- Protects a motor's ground shaft end and its key from knocks and rust in transit. The installer pulls it off by hand and throws it away.
- Datum: end face of the shaft.
- Shaft: 19 mm diameter to 48.5 mm, then a 20 mm shoulder.
- Key: 6 mm wide, from 3 to 43 mm, measuring 21.5 mm from its top to the far side of the shaft.
- The motor's front face begins at 50 mm.
- It must stay on when the carton is shaken, go on by hand with the key in place, and leave no mark on the shaft.
- One with each motor, 10,000 a year, at the lowest cost.

A throwaway cover that grips without scratching wants a soft, cheap plastic, so this is LDPE, injection moulded with a 0.9 mm wall.

The inside follows the shaft and key with a little play: 19.3 mm across the bore and 6.3 mm across the key's channel at the closed end. Both widen by 0.5° a side toward the mouth. That frees the core and brings the bore to 20.2 mm, enough to pass over the 20 mm shoulder. The cap is 49.5 mm deep inside, which stops it half a millimetre short of the motor's face.

Three small ribs do the gripping, spaced evenly and away from the key. At the closed end they stand 0.18 mm inside the shaft's surface, and about 18 mm along they no longer touch it. The cap therefore slides on easily and tightens only over the last part of the push.

The cap alone does not keep rust away. At the mouth the key's channel leaves an opening about 7 mm wide and 3 mm high above the shoulder, which lets damp air in. The channel can't be closed there, since the key passes through it as the cap goes on. So the shaft and key are wiped with rust-preventive oil just before the cap is fitted, and the cap keeps the film from being rubbed off. The installer wipes the oil away after pulling the cap off. Oil also lessens the ribs' grip, so the cap has still to be tried on an oiled shaft in a shaken carton.

The part in CadQuery (millimetres):

```python
"""Shaft cap, pushed on over a shaft and key wiped with rust-preventive oil."""

import math
import cadquery as cq

SHAFT_D = 19
KEY_W = 6
KEY_OVER = 21.5
CAP_WALL, CAP_L, CAP_PLAY, CAP_DRAFT = 0.9, 49.5, 0.3, 0.5
CAP_GRIP, CAP_RIB_R, CAP_RIB_L = 0.36, 1, 40  # three ribs grip the shaft


def level(z):
    return cq.Location((0, 0, z))


def lean(height, angle):
    return height * math.tan(math.radians(angle))


def cap_body(wall, start):
    """The shaft and its key, grown by wall and flaring to the cap's mouth at z = CAP_L."""
    shaft, key = [], []
    for z in (start, CAP_L):
        grow = wall + lean(z, CAP_DRAFT)
        shaft.append(cq.Sketch().circle((SHAFT_D + CAP_PLAY) / 2 + grow).moved(level(z)))
        width = KEY_W + CAP_PLAY + 2 * grow
        height = KEY_OVER - SHAFT_D / 2 + 0.6 + grow
        key.append(
            cq.Sketch()
            .push([(0, height / 2)])
            .rect(width, height)
            .reset()
            .vertices()
            .fillet(0.1 + wall / 2)
            .reset()
            .moved(level(z))
        )
    body = cq.Workplane("XY").placeSketch(*shaft).loft()
    return body.union(cq.Workplane("XY").placeSketch(*key).loft())


def cap_room():
    bore = cap_body(0, 0)
    ribs = (
        cq.Workplane("XY")
        .polarArray((SHAFT_D - CAP_GRIP) / 2 + CAP_RIB_R, 30, 360, 3)
        .eachpoint(cq.Solid.makeCone(CAP_RIB_R, 0.6, CAP_RIB_L))
    )
    return bore.cut(ribs)


outside, inside = cap_body(CAP_WALL, -CAP_WALL), cap_room()
cap = outside.cut(inside)

result = cap
```
